Loose leads pass over the turning shaft end inside a motor's feedback drum. Keep them off it. The shaft reaches 5,000 rpm and the air there may reach 100 °C.

The datum is the plane of the mounting posts, on the axis, z rearward. Three posts, about 8.3 mm across with M3 threads, stand at 31 mm radius and at 30, 150 and 270°. Hexagon spacers, 5.5 mm across flats, screw into them and carry a circuit board, which must stand firm. The angle sensor, 52.4 mm across, ends at z = 0.25. On the shaft turns a nut 20.8 mm over its corners, up to z = 7.4, and the thread's end, 12 mm across, up to z = 9.3. Clamp screws with 12 mm washers sit at the same radius at 90, 210 and 330°. The board is more than 40 mm away. Please plan for 6,000 a year.

Leads slide off a smooth dome, so I cover the nut with one and hold it by three arms. Injection moulding makes both in one piece, and PA6-GF30 is stiff enough for the dome and arms in the heat, but it would creep under the spacers, so steel bushes take their load.

The dome is 13.5 mm high with a 1.8 mm wall. It clears the shaft's end by 2.4 mm and the nut's corners by about 4 mm. Its sides slope inward, which also frees it from the mould.

The arms, 9 mm wide and 1.8 mm thick, run to the posts between the clamp screws. Under the end of each a round foot lifts the arm by 0.7 mm, so it passes 0.45 mm above the sensor's face. The feet are 7.4 mm across where they stand on the posts. The spacer's thread passes through a steel bush in each, so the spacers that carry the board also fasten the guard, and it needs no screws of its own.

The bushes keep the board firm. Without them, a spacer tightened to 0.5 N m presses on the plastic with about 0.8 kN, or 50 MPa, and at 100 °C the plastic creeps and the spacer can work loose. Each bush is 4.5 mm outside, 3.4 mm inside and 2.6 mm long, and is pressed into a 4.45 mm hole until it is flush with the underside of the foot. Foot and arm together are 2.5 mm thick, so the bush stands out 0.1 mm on top, and the spacer clamps metal against the post even if the moulding comes out a little thick. This sets the board 0.1 mm farther back, which does no harm. The guard itself is held by the press fit, and it can't come off its bushes, because the spacers are wider than the holes.

The model, in FreeCAD:

```python
"""Resolver guard. Keeps the leads off the turning nut."""

import math
import FreeCAD as App
import Part
from FreeCAD import Vector

BUSH_HOLE = 4.45  # in each foot, for a pressed-in steel bush 4.5 x 3.4 x 2.6, which the spacer clamps
POST_R = 31
SPACER_ANGLES = (30, 150, 270)
GUARD_WALL, GUARD_FOOT, GUARD_H = 1.8, 0.7, 13.5


def polar(radius, angle):
    return radius * math.cos(math.radians(angle)), radius * math.sin(math.radians(angle))


def dome(bottom_radius, top_radius, z, top, corner):
    """A cone from z up to top, with its top edge rounded."""
    cone = Part.makeCone(bottom_radius, top_radius, top - z, Vector(0, 0, z))
    return cone.makeFillet(corner, [e for e in cone.Edges if e.CenterOfMass.z > top - 0.01])


def arm(width, z, height):
    """An arm along +x from the axis, with a round end about the post."""
    r = width / 2
    a, b = Vector(0, -r, z), Vector(POST_R, -r, z)
    c, d = Vector(POST_R, r, z), Vector(0, r, z)
    wire = Part.Wire([
        Part.makeLine(a, b),
        Part.Arc(b, Vector(POST_R + r, 0, z), c).toShape(),
        Part.makeLine(c, d),
        Part.makeLine(d, a),
    ])
    return Part.Face(wire).extrude(Vector(0, 0, height))


SPACER_POSTS = [Vector(*polar(POST_R, a), 0) for a in SPACER_ANGLES]

base, w = GUARD_FOOT, GUARD_WALL
guard = Part.makeCylinder(19.5, w, Vector(0, 0, base))
arms = [arm(9, base, w).rotated(Vector(0, 0, 0), Vector(0, 0, 1), a) for a in SPACER_ANGLES]
guard = guard.multiFuse(arms).removeSplitter()
guard = guard.fuse(dome(19, 14, base, GUARD_H, 3)).removeSplitter()
guard = guard.cut(dome(19 - 1.07 * w, 14 - 0.68 * w, base, GUARD_H - w, 1.2))

guard = guard.multiFuse([Part.makeCone(3.7, 3.9, base, p) for p in SPACER_POSTS]).removeSplitter()
for p in SPACER_POSTS:
    guard = guard.cut(Part.makeCylinder(BUSH_HOLE / 2, base + w + 2, p - Vector(0, 0, 1)))

result = guard.removeSplitter()
Part.show(result)
```
